A yoke links a lifter's crosshead to its ram, bridging the ball nut between them. Datum: screw axis on the crosshead's lower face; x across, y away from the base, z down the ram.

- Crosshead: 5.5 mm holes at (±27.5, ±10); 4 mm dowels, standing out 8 mm, at (±27.5, 0).
- Nut: flange with flats 40 mm apart, to z = 2; body 28 mm, to z = 34. Both slide 7 mm further and may not turn.
- Ram: 25 mm tube on the axis, removable, with a 16 mm screw inside.
- Bushing sleeves, 19 mm, at x = ±47, to z = 8.
- Stop dog with M5 stud, on the base side at x = 14, z = 50.
- Touch switch on the opposite side at x = -27.75, z = 16.2, with two M2 screws 9.5 mm apart.
- At full travel a bearing stands at z = 63; keep 5 mm clear.
- Loads: 6 N m bending at the ram, 1.5 kN blow on the dog.
- 800 a year.

The nut moves inside this piece, so the shape starts from a window: 40.4 mm wide to guide the flats, and 44 mm long, which leaves 3 mm beyond the nut after its 7 mm slide. The outside is 72 mm wide, 1.5 mm clear of each bushing sleeve, 35 mm high and 56 mm long, 7 mm short of the bearing.

It is milled from 6061-T6. The 12 mm end bar has a 25.02 mm bore, 10 mm deep, ending at a 2 mm shoulder that sets the ram endwise. The 20 mm hole in the shoulder lets the screw through.

One M5 screw pinches the ram. For that, a 1.5 mm slit opens the bore on one side and a 0.8 mm relief frees the upper jaw from its leg. Without the relief the leg would hold the jaw open. The slits are cut last, after the bore.

Two M3 threads on one flank take clips for the switch's cable.

The model, in OpenSCAD:

```openscad
// Yoke.

$fn = 96;
eps = 0.01;

// [thread, size]
PITCH = [[2, 0.4], [2.5, 0.45], [3, 0.5], [4, 0.7], [5, 0.8], [6, 1.0]];
TAP_DRILL = [[2, 1.6], [2.5, 2.05], [3, 2.5], [4, 3.3], [5, 4.2], [6, 5.0]];
CLEAR = [[2.5, 2.9], [3, 3.4], [4, 4.5], [5, 5.5]];
LEAD_IN = 0.5;
SLIP = 0.02;  // a reamed or bored seat over its shaft
DOWEL_SLIP = 4.02;
DOWEL_DEPTH = 10;
YOKE_M = 5;
PINCH_M = 5;
CLIP_M = 3;
SWITCH_M = 2;
DOG_M = 5;
NUT_FLANGE_T = 10;
HEAD_X = 58;
HEAD_T = 15;
SLOT_W = 40.4;
SLOT_DEPTH = 8;
NUT_X = HEAD_X + HEAD_T - SLOT_DEPTH;
YOKE_X = HEAD_X + HEAD_T;
YOKE_W = 72;
YOKE_H = 35;
YOKE_L = 56;
YOKE_BAR = 12;
YOKE_SCREW_X = 27.5;
YOKE_SCREW_Y = 10;
YOKE_TAP = 12;
YOKE_LIP = 2;  // the ram's shoulder
YOKE_LIP_D = 20;
YOKE_RELIEF = 0.8;
PINCH_X = -18;
YOKE_SLIT = 1.5;
BAR_Z = YOKE_L - YOKE_BAR / 2;
RAM_D = 25;
DOG_X = 14;
DOG_TAP = 8.5;
SWITCH_HOLES = 9.5;
LEVER_PIVOT = [-8.5, 8.6];
LEVER_L = 26;
LEVER_T = 0.3;
LEVER_ANGLE = 12;
SWITCH_TAP = 6.5;
LEVER_RISE = LEVER_PIVOT[1] + LEVER_L * sin(LEVER_ANGLE) + LEVER_T / 2;
TOUCH_X = -27.75;
TOUCH_Z = round((NUT_X + NUT_FLANGE_T + LEVER_RISE - YOKE_X) * 10) / 10;  // on the yoke, its lever on the nut's flange
CLIP_REACH = 7.5;
CLIP_TAP = 7;
YOKE_EYE_Y = 11;
YOKE_EYE_Z = 27;
YOKE_CLIP_SLOPE = 45;
YOKE_CLIPS_APART = 28;  // a second clip leads the moving cable under the rod

window = YOKE_L - YOKE_BAR;

// Tools cut down from z = 0, with Z out of the metal.
module drill(d, depth) {
    translate([0, 0, -depth])
        cylinder(d = d, h = depth + eps);
}

// A blind thread, drilled three pitches deeper.
module tap(d, depth) {
    drill(d, depth);
    drill(lookup(d, TAP_DRILL), depth + 3 * lookup(d, PITCH));
}

module lead_in(d) {
    translate([0, 0, -LEAD_IN])
        cylinder(r1 = d / 2, r2 = d / 2 + LEAD_IN + eps, h = LEAD_IN + eps);
}

module ram_bore() {
    translate([0, 0, YOKE_L]) {
        drill(RAM_D + SLIP, YOKE_BAR - YOKE_LIP);
        lead_in(RAM_D + SLIP);
        drill(YOKE_LIP_D, YOKE_BAR + eps);
    }
}

module pinch() {
    translate([PINCH_X, YOKE_H / 2, BAR_Z])
        rotate([-90, 0, 0]) {
            drill(lookup(PINCH_M, CLEAR), YOKE_H / 2);
            drill(PINCH_M, YOKE_H + eps);
        }
    // The slit opens the bore; the relief frees the upper jaw from its leg.
    translate([-YOKE_W / 2 - eps, 0, window - YOKE_RELIEF]) {
        translate([0, -YOKE_SLIT / 2, 0])
            cube([YOKE_W / 2 + eps, YOKE_SLIT, YOKE_BAR + YOKE_RELIEF + eps]);
        cube([YOKE_W / 2 + eps, YOKE_H / 2 + eps, YOKE_RELIEF]);
    }
}

module foot_holes() {
    for (x = [-1, 1]) {
        for (y = [-1, 1])
            translate([x * YOKE_SCREW_X, y * YOKE_SCREW_Y, 0])
                rotate([180, 0, 0])
                    tap(YOKE_M, YOKE_TAP);
        translate([x * YOKE_SCREW_X, 0, 0])
            rotate([180, 0, 0])
                drill(DOWEL_SLIP, DOWEL_DEPTH);
    }
}

module switch_holes() {
    translate([TOUCH_X, YOKE_H / 2, TOUCH_Z])
        rotate([-90, 0, 0])
            for (x = [-SWITCH_HOLES / 2, SWITCH_HOLES / 2])
                translate([x, 0, 0])
                    tap(SWITCH_M, SWITCH_TAP);
}

module clip_holes() {
    translate([-YOKE_W / 2, YOKE_EYE_Y, YOKE_EYE_Z])
        rotate([0, -90, 0])
            rotate([0, 0, -YOKE_CLIP_SLOPE])
                for (along = [0, YOKE_CLIPS_APART])
                    translate([along, -CLIP_REACH, 0])
                        tap(CLIP_M, CLIP_TAP);
}

module dog_hole() {
    translate([DOG_X, -YOKE_H / 2, BAR_Z])
        rotate([90, 0, 0])
            tap(DOG_M, DOG_TAP);
}

module yoke() {
    difference() {
        translate([-YOKE_W / 2, -YOKE_H / 2, 0])
            cube([YOKE_W, YOKE_H, YOKE_L]);
        translate([-SLOT_W / 2, -YOKE_H / 2 - eps, -eps])
            cube([SLOT_W, YOKE_H + 2 * eps, window + eps]);
        ram_bore();
        pinch();
        foot_holes();
        switch_holes();
        clip_holes();
        dog_hole();
    }
}

yoke();
```
